- One of two side beams of a robot track's bed; it carries a guide rail. 150 a year.
- Datum: bed's near end (y), floor (z), centreline (x).
- End caps meet it at y 35 and 3,865; cross members' ends at x 208; side covers' inner faces at x 308.
- Rail seat on top at z 238, x 228 to 288. Foot brackets underneath at z 88, at y 300, 1,150, 2,000, 2,850 and 3,700.
- Outside, M6 screws: covers at z 203, y 212, 616, 1,020, 1,424, 1,822, 2,226, 2,630, 3,039, 3,409, 3,779; splice plate at y 45, 80, 115, z 106 and 148.
- Inside, M6 screws: switch flags at z 207, y 670, 870, 3,600, 3,800.
- Feed box welded to the inside, y 40 to 240, z 100 to 220, 134 mm deep, with a 4 mm wall and its mouth toward the centreline. Within it, M6 screws for its plate at y 54 and 226, z 114 and 206, and an M5 earth screw at y 140, z 160.
- Load: 5.5 kN down, anywhere along the rail; sag under 0.1 mm.

The neighbours leave a space 100 mm wide, 150 mm high and 3,830 mm long, which is a stock box section. I take S235 with a 6 mm wall, because it welds well and only needs sawing to length.

Its second moment of area is about 8.46 million mm⁴. With 5.5 kN midway between feet 850 mm apart, it sags 5,500 × 850³ / (48 × 210,000 × 8.46 million) = 0.04 mm.

The 6 mm wall also takes the M6 threads directly, six turns each, so no nuts or inserts are needed inside a closed tube. All threads go right through the wall.

The holes are drilled and tapped in a jig after the bed is welded, because welding would shift holes made before. The five within the feed box are the exception: they would then lie at the bottom of a box 134 mm deep, the M6 ones only 10 mm from its walls. They are made before the box is welded on, and the box is set to them. The outer corners have a 10 mm radius, which leaves 80 mm of flat on top for the rail seat and its welds.

The model, in CadQuery:

```python
"""Near beam."""

import cadquery as cq


def grid(xs, ys):
    return [(x, y) for x in xs for y in ys]


def both(size):
    return -size, size


def spaced(count, pitch, middle=0):
    return [middle + (k - (count - 1) / 2) * pitch for k in range(count)]


ARM_Y = 2055
EARTH = 5  # the earth screws
BED_LENGTH = 4000
END_PLATE = 15
BEAM_W, BEAM_H, BEAM_WALL, BEAM_R, BEAM_LOW = 100, 150, 6, 10, 88
BEAM_Z = BEAM_LOW + BEAM_H / 2
CAP, BEAM_LENGTH = 20, 3830
BEAM_START = END_PLATE + CAP
SPLICE_Y = 80
SPLICE_Z = 140
SPLICE_POINTS = grid(spaced(3, 35), (-34, 8))
COVER_SCREW_Z = 203
# middle and screws of each cover
LONG_COVER, MIDDLE_COVER = (818, spaced(4, 404)), (2226, spaced(3, 404))  # one cover, butted from two lengths for the press brake
SHORT_COVER = (3409, spaced(3, 370))
BED_COVERS = (LONG_COVER, MIDDLE_COVER, SHORT_COVER)
STOP_L = 70
BUFFER_L = 70
FEED_Y = 140
FEED_Z = 160
FEED_POINTS = grid(both(86), both(46))
FLAG_L = 440
FLAG_TOP = 255
FLAG_SCREWS = grid(both(100), [-48])
RISERS_Y = (-135, 575)
RISER_L = 100
STRIKER_T = 60
STOPPED = END_PLATE + STOP_L + BUFFER_L + STRIKER_T + RISER_L / 2  # from the bed's end to a ball block whose striker meets the buffers
TRAVEL = (STOPPED - ARM_Y - RISERS_Y[0], BED_LENGTH - STOPPED - ARM_Y - RISERS_Y[1])  # how far the carriage runs each way from ARM_Y until it meets the buffers
SLOW_ZONE, TRIP = 250, 20  # so far before the buffers the first switch comes over its flag, and then the second
SENSOR_POINTS = grid([174], (570 - SLOW_ZONE + TRIP, 570))
FLAGS_Y = (
    ARM_Y + SENSOR_POINTS[0][1] + TRAVEL[0] + SLOW_ZONE - FLAG_L / 2,
    ARM_Y + SENSOR_POINTS[1][1] + TRAVEL[1] - SLOW_ZONE + FLAG_L / 2,
)


def wall_holes(x, points, d):
    """Holes through the wall that starts at x; the points are (y, z) from the bed's end and foot."""
    return (
        cq.Workplane("YZ", origin=(x, -BEAM_START, -BEAM_Z))
        .pushPoints(points)
        .circle(d / 2)
        .extrude(BEAM_WALL)
    )


def rounded_bar(w, h, r):
    return cq.Workplane("XZ").rect(w, h).extrude(-BEAM_LENGTH).edges("|Y").fillet(r)


covers = [(middle + y, COVER_SCREW_Z) for middle, screws in BED_COVERS for y in screws]
splice = [(SPLICE_Y + y, SPLICE_Z + z) for y, z in SPLICE_POINTS]
flags = [(at + y, FLAG_TOP + z) for at in FLAGS_Y for y, z in FLAG_SCREWS]
feed = [(FEED_Y + y, FEED_Z + z) for y, z in FEED_POINTS]

outer = BEAM_W / 2 - BEAM_WALL
inner = -BEAM_W / 2

result = (
    rounded_bar(BEAM_W, BEAM_H, BEAM_R)
    .cut(rounded_bar(BEAM_W - 2 * BEAM_WALL, BEAM_H - 2 * BEAM_WALL, BEAM_R - BEAM_WALL))
    .cut(wall_holes(outer, covers + splice, 6))
    .cut(wall_holes(inner, flags + feed, 6))
    .cut(wall_holes(inner, [(FEED_Y, FEED_Z)], EARTH))
)
```
